This part carries the works of a micro servo, 100,000 a year. Datum: centre of the servo's underside, x toward the lead, z up.

- Covers meet it at z 7.2 and 13.8, outline 22.1 × 11.4. Their mouths are 20.7 × 10.0 between corner bosses of 1.3 radius.
- Motor, from below: x −6.25, ø8 with a flat (7.65 across) facing the end wall, front face at z 13.0, boss ø2.6 × 0.5. Stall: 1.1 mN m.
- Gear pin ø1: x −0.65, lower end z 12.4, gear above from z 13.8.
- Potentiometer, from above: x 5.35, body ø8.3 from z 10.3 to 13.3, tail 6.0 wide, bush ø3.6 reaching z 9.1, legs down at x 1.25. It takes the push of fitting a horn.
- Shaft centres: within 0.03.
- Four 1.2 screws on 19.5 × 8.8.
- Soft strain relief at the end wall: top z 6.9, socket 3.3 × 1.0 centred at x 10.5, floor z 6.05.

Three shaft positions within 0.03 mm call for one piece, so I mould it in PA6 and form all the seats with core pins.

- Motor: the flat lets it in one way only and takes the stall torque. Four crush ribs, 0.1 mm into the can, hold it. Its boss is pressed into a 2.56 mm pilot, which sets the centre.
- Potentiometer: body and bush press into two bores in line, 8.22 and 3.56 mm. A 1.6 mm floor under the body takes the horn's push.
- Pin: pressed 1.4 mm deep into a 0.99 mm bore. The pad stands 0.2 mm above the deck, so the lowest gear rubs only there.
- Covers: a 0.6 mm spigot at each end enters the upper one with 0.03 mm a side; 1 mm lips locate the lower one.
- Strain relief: a 3.4 × 1.1 mm peg plugs into its socket and presses 0.15 mm into the floor.

Pockets beside the pin's web and round the motor's sleeve keep the walls even.

The model, in build123d:

```python
"""Middle case."""

from math import radians, tan
from build123d import *

LENGTH, WIDTH, HEIGHT = 22.1, 11.4, 23.6
CORNER_R = 0.7
EDGE_R = 0.2
LOW_SEAM, HIGH_SEAM = 7.2, 13.8
DRAFT = 0.6
WALL, INSIDE_R = 0.7, 0.3
PLAY, SPIGOT_PLAY, KEY_PLAY = 0.1, 0.03, 0.05  # a side: at seats and the tongue, at the top case's spigot, at lips and keys
PRESS = 0.04
CRUSH, CRUSH_R = 0.1, 0.25  # crush ribs stand this far into what they hold
LEAD_IN, FINE_LEAD_IN = 0.2, 0.1  # chamfers of seats and of the thin shafts
OUTPUT_X, CENTRES = 5.35, 6.0
PIN_X = OUTPUT_X - CENTRES
MESHES = [(0.2, 9, 47, 0.45, 1.16), (0.2, 13, 47, 0.35, 1.56), (0.3, 9, 31, 0.3, 1.73), (0.4, 7, 23, 0.3, 1.89)]
MOTOR_X = PIN_X - MESHES[0][0] * (MESHES[0][1] + MESHES[0][2]) / 2
DECK = 13.6
GEAR_GAP = 0.2
GEAR_1_Z = DECK + GEAR_GAP
PIN_D = 1.0
PIN_Z = 12.4
PIN_PAD_D = 2.2
PIN_PRESS = 0.01
SCREW_INSET = 1.3
CLEAR_D = 1.35
BOSS_R = 1.3
MOTOR_D = 8
MOTOR_FLAT = 7.65
MOTOR_BOSS_D = 2.6
MOTOR_BOSS_L = 0.5
MOTOR_Z = DECK - MOTOR_BOSS_L - PLAY
POT_D, POT_T, POT_TAIL, POT_TAIL_W, POT_Z = 8.3, 3.0, 4.6, 6.0, 13.3
POT_BUSH_D = 3.6
POT_PRESS = 0.08
LEG_X = 1.25
ROOM_W, LIP_T, LIP_H, SLEEVE_T, SEAT_CHAMFER = 8.6, 0.6, 1.0, 0.7, 0.8
SPIGOT_H, WELL_L, DECK_T, SEAT_FLOOR, LEG_SLOT_L, LEG_SLOT_W = 0.6, 15.4, 1.0, 1.6, 5.9, 1.0
SEAT_Z = POT_Z - POT_T
ROOM_TOP = SEAT_Z - SEAT_FLOOR
LEAD_Z = 4.5
FLANGE_H = 4.8
THROAT_W = 5.4
THROAT_H = 2.8
PEG_L = 1.1
PEG_W = 3.4
ON_BASE = (Align.CENTER, Align.CENTER, Align.MIN)
HANGING = (Align.CENTER, Align.CENTER, Align.MAX)
FROM_BELOW = (180, 0, 0)
SCREW_GRID = (LENGTH - 2 * SCREW_INSET, WIDTH - 2 * SCREW_INSET, 2, 2)


def level(z):
    return Plane.XY.offset(z)


def drafted(outline, z0, z1, angle=DRAFT):
    """A prism that has the outline at z0 and narrows toward z1."""
    way = Vector(0, 0, z1 - z0).normalized()
    with BuildPart(mode=Mode.PRIVATE) as prism:
        extrude(Pos(Z=z0) * outline, abs(z1 - z0), dir=way)
        draft(prism.faces() - prism.faces().filter_by(Plane.XY), Plane((0, 0, z0), z_dir=way), angle)
    return prism.part


def rounded_outline(x0, x1, width, radius):
    with BuildSketch(mode=Mode.PRIVATE) as outline:
        with Locations(((x0 + x1) / 2, 0)):
            RectangleRounded(x1 - x0, width, radius)
    return outline.sketch


def corner_patches(radius):
    """Four patches that reach from the case's corners to an arc round each screw."""
    size = 2 * (SCREW_INSET + radius)
    with BuildSketch(mode=Mode.PRIVATE) as patches:
        with GridLocations(LENGTH, WIDTH, 2, 2):
            RectangleRounded(size, size, radius)
    return patches.sketch


def mouth_outline(inset=0.0):
    """The opening of the top and bottom cases, between their four screw bosses."""
    bosses = corner_patches(BOSS_R + inset)
    with BuildSketch(mode=Mode.PRIVATE) as outline:
        Rectangle(LENGTH - 2 * (WALL + inset), WIDTH - 2 * (WALL + inset))
        add(bosses, mode=Mode.SUBTRACT)
        corners = [v for v in outline.vertices() if max(abs(v.X) - LENGTH / 2, abs(v.Y) - WIDTH / 2) > -WALL - inset - 0.01]
        fillet(corners, INSIDE_R)
    return outline.sketch


def pot_outline(body=0.0, tail=0.0):
    """Round about the shaft, with a narrower tail that carries the legs and keys it; each grown by so much a side."""
    with BuildSketch(mode=Mode.PRIVATE) as outline:
        Circle(POT_D / 2 + body)
        Rectangle(POT_TAIL + tail, POT_TAIL_W + 2 * tail, align=(Align.MAX, Align.CENTER))
        fillet(outline.vertices().group_by(Axis.X)[0], EDGE_R + tail)
    return outline.sketch


def crush_rib(length):
    """A round rib from z = 0 up, with a lead-in at its upper end."""
    with BuildPart(mode=Mode.PRIVATE) as rib:
        Cylinder(CRUSH_R, length, align=ON_BASE)
        chamfer(rib.edges().group_by(Axis.Z)[-1], LEAD_IN)
    return rib.part


def motor_seat():
    """Open below. Its flat lets the motor in one way only, before the four crush ribs grip; the boss is pressed into the pilot."""
    seat_r, pilot_r, flat_x = MOTOR_D / 2 + PLAY, (MOTOR_BOSS_D - PRESS) / 2, MOTOR_D / 2 - MOTOR_FLAT - KEY_PLAY
    taper = (MOTOR_Z - LOW_SEAM) * tan(radians(DRAFT))
    with BuildPart() as seat:
        with BuildSketch(Plane.XZ):
            Polygon((0, LOW_SEAM), (seat_r + taper + FINE_LEAD_IN, LOW_SEAM), (seat_r + taper, LOW_SEAM + LEAD_IN), (seat_r, MOTOR_Z - SEAT_CHAMFER),
                    (seat_r - SEAT_CHAMFER, MOTOR_Z), (pilot_r + FINE_LEAD_IN, MOTOR_Z), (pilot_r, MOTOR_Z + FINE_LEAD_IN), (pilot_r, DECK), (0, DECK), align=None)
        revolve(axis=Axis.Z)
        with BuildSketch(Plane.XZ):
            Polygon((-MOTOR_D, LOW_SEAM), (flat_x - LEAD_IN, LOW_SEAM), (flat_x, ROOM_TOP), (flat_x, DECK), (-MOTOR_D, DECK), align=None)
        extrude(amount=MOTOR_D, both=True, mode=Mode.SUBTRACT)
        with Locations(Location((0, 0, MOTOR_Z), FROM_BELOW)), PolarLocations(MOTOR_D / 2 + CRUSH_R - CRUSH, 4, start_angle=45):
            add(crush_rib(MOTOR_Z - SEAT_Z), mode=Mode.SUBTRACT)
    return seat.part


def pot_seat():
    """Open above. Body and bush are pressed into two bores in line, onto a floor that bears the push of fitting a horn."""
    body_r, bush_r, top = (POT_D - POT_PRESS) / 2, (POT_BUSH_D - PRESS) / 2, HIGH_SEAM + SPIGOT_H
    with BuildPart() as seat:
        extrude(Pos(Z=SEAT_Z) * pot_outline(-POT_PRESS / 2, KEY_PLAY), DECK - SEAT_Z, dir=(0, 0, 1))
        with BuildSketch(Plane.XZ):
            Polygon((0, ROOM_TOP), (bush_r, ROOM_TOP), (bush_r, SEAT_Z - FINE_LEAD_IN), (bush_r + FINE_LEAD_IN, SEAT_Z), (bush_r, POT_Z),
                    (body_r, POT_Z), (body_r + FINE_LEAD_IN, DECK), (body_r + FINE_LEAD_IN, top), (0, top), align=None)
        revolve(axis=Axis.Z)
        with Locations((LEG_X - OUTPUT_X, 0, ROOM_TOP)):
            Box(LEG_SLOT_W, LEG_SLOT_L, SEAT_FLOOR, align=ON_BASE)
    return seat.part


with BuildPart() as case:
    add(drafted(rounded_outline(-LENGTH / 2, LENGTH / 2, WIDTH, CORNER_R), LOW_SEAM, HIGH_SEAM))
    # Spigot for the top case, with the gear deck sunk between its two ends
    extrude(Pos(Z=HIGH_SEAM) * mouth_outline(SPIGOT_PLAY), SPIGOT_H, dir=(0, 0, 1))
    chamfer(case.edges().group_by(Axis.Z)[-1], LEAD_IN)
    with Locations((0, 0, DECK)):
        Box(WELL_L, WIDTH - 2 * WALL, HEIGHT, align=ON_BASE, mode=Mode.SUBTRACT)
    with Locations((PIN_X, 0, DECK)):
        Cylinder(PIN_PAD_D / 2, GEAR_GAP, align=ON_BASE)
    # Lips that locate the bottom case at its walls and bosses
    with BuildSketch(level(LOW_SEAM)):
        add(mouth_outline(KEY_PLAY))
        Rectangle(LENGTH, WIDTH - 2 * (WALL + KEY_PLAY + LIP_T), mode=Mode.SUBTRACT)
    extrude(amount=-LIP_H)
    chamfer(case.edges().group_by(Axis.Z)[0].filter_by(lambda e: abs(e.center().Y) > WIDTH / 2 - WALL - LIP_T), LEAD_IN)
    # Tongue that closes the bottom case's notch, and the peg that carries the strain relief
    with Locations(((LENGTH - PEG_L) / 2, 0, LOW_SEAM)):
        Box(PEG_L, THROAT_W, LOW_SEAM - LEAD_Z - FLANGE_H / 2, align=HANGING)
        Box(PEG_L, PEG_W, LOW_SEAM - LEAD_Z - THROAT_H / 2, align=HANGING)
    chamfer(case.edges().group_by(Axis.Z)[0], LEAD_IN)
    # Open room beside the motor's sleeve, and the two seats
    sleeve_r = MOTOR_D / 2 + PLAY + SLEEVE_T
    with BuildSketch(mode=Mode.PRIVATE) as room:
        SlotCenterPoint(((MOTOR_X + OUTPUT_X) / 2, 0), (OUTPUT_X, 0), ROOM_W)
        with Locations((MOTOR_X, 0)):
            Circle(sleeve_r, mode=Mode.SUBTRACT)
        fillet(room.vertices().filter_by(lambda corner: corner.X < PIN_X and abs(corner.Y) > PIN_PAD_D), INSIDE_R)
    add(drafted(room.sketch, LOW_SEAM, ROOM_TOP), mode=Mode.SUBTRACT)
    add([Pos(X=MOTOR_X) * motor_seat(), Pos(X=OUTPUT_X) * pot_seat()], mode=Mode.SUBTRACT)
    # Coring to both sides of the pin's web
    x0, x1 = MOTOR_X + MOTOR_D / 2 - SLEEVE_T, OUTPUT_X - POT_TAIL - KEY_PLAY - SLEEVE_T
    with BuildSketch(mode=Mode.PRIVATE) as coring:
        with Locations(((x0 + x1) / 2, 0)):
            Rectangle(x1 - x0, POT_D)
            Rectangle(x1 - x0, PIN_PAD_D, mode=Mode.SUBTRACT)
        with Locations((MOTOR_X, 0)):
            Circle(sleeve_r + PLAY, mode=Mode.SUBTRACT)
        fillet(coring.vertices(), INSIDE_R)
    add([drafted(pocket, ROOM_TOP, DECK - DECK_T) for pocket in coring.faces()], mode=Mode.SUBTRACT)
    # Pin seat and screw holes
    with Locations((PIN_X, 0, GEAR_1_Z)):
        CounterSinkHole((PIN_D - PIN_PRESS) / 2, PIN_D / 2 + FINE_LEAD_IN, GEAR_1_Z - PIN_Z, 90)
    with Locations((0, 0, HIGH_SEAM)), GridLocations(*SCREW_GRID):
        Hole(CLEAR_D / 2, HIGH_SEAM - LOW_SEAM)

result = case.part
```
